- Sets the play of a sliding boom: it fills the gap between a plastic bearing strip and the inside of a square tube.
- Extruded tube strays by up to 0.5 mm a side, so the gap may be anything from 0 to 1 mm. The fitter must hit a play of 0.15 to 0.4 mm, and take up wear later with the boom in place.
- Datum: the tube's end and the middle of one face.
- The strip's back reaches 25 mm into the tube and is 79 mm wide.
- Four M4 screws pass through the gap, 12 mm from the tube's end, at ±10.5 and ±31.5 mm.
- Load: about 800 N pressing on one face.
- Rain and dust get in.
- Two are reckoned for each of the four faces, so 240 a year.

A gap that differs from tube to tube wants a stack, not one fitted piece. Leaves of 0.25 mm let the fitter use none to four and land anywhere in a 0.25 mm band of play, which is just what is allowed. One more leaf takes up wear later.

PET film comes in an even thickness, doesn't corrode beside aluminium, and is laser cut flat with no die. Each leaf is 23 × 77 mm, so it lies within the strip's back with 1 mm to spare at each side. It backs nearly all of the strip, and 800 N over about 1,700 mm² is only 0.5 MPa.

The four 4.5 mm holes take the strip's own screws, so a leaf can't creep out and needs no glue. The pattern is symmetrical, so it fits either way round.

CAD program (CadQuery, mm):

```python
"""Outer shim. The origin is the middle of the leaf's face on the strip, 12 mm inside the tube's end; x runs along the tube, y across its face and z toward its wall."""

import cadquery as cq

MOUTH_SCREW_U = 12
SHIM_LEAF = 0.25
OUTER_MOUTH_SCREWS = (-31.5, -10.5, 10.5, 31.5)
CLEAR = {3: 3.4, 4: 4.5, 5: 5.5, 6: 6.6, 8: 9}

rows = OUTER_MOUTH_SCREWS

leaf = (
    cq.Workplane("XY")
    .rect(2 * MOUTH_SCREW_U - 1, 2 * rows[-1] + 14)
    .pushPoints([(0, v) for v in rows])
    .circle(CLEAR[4] / 2)
    .extrude(SHIM_LEAF)
)

result = leaf
```
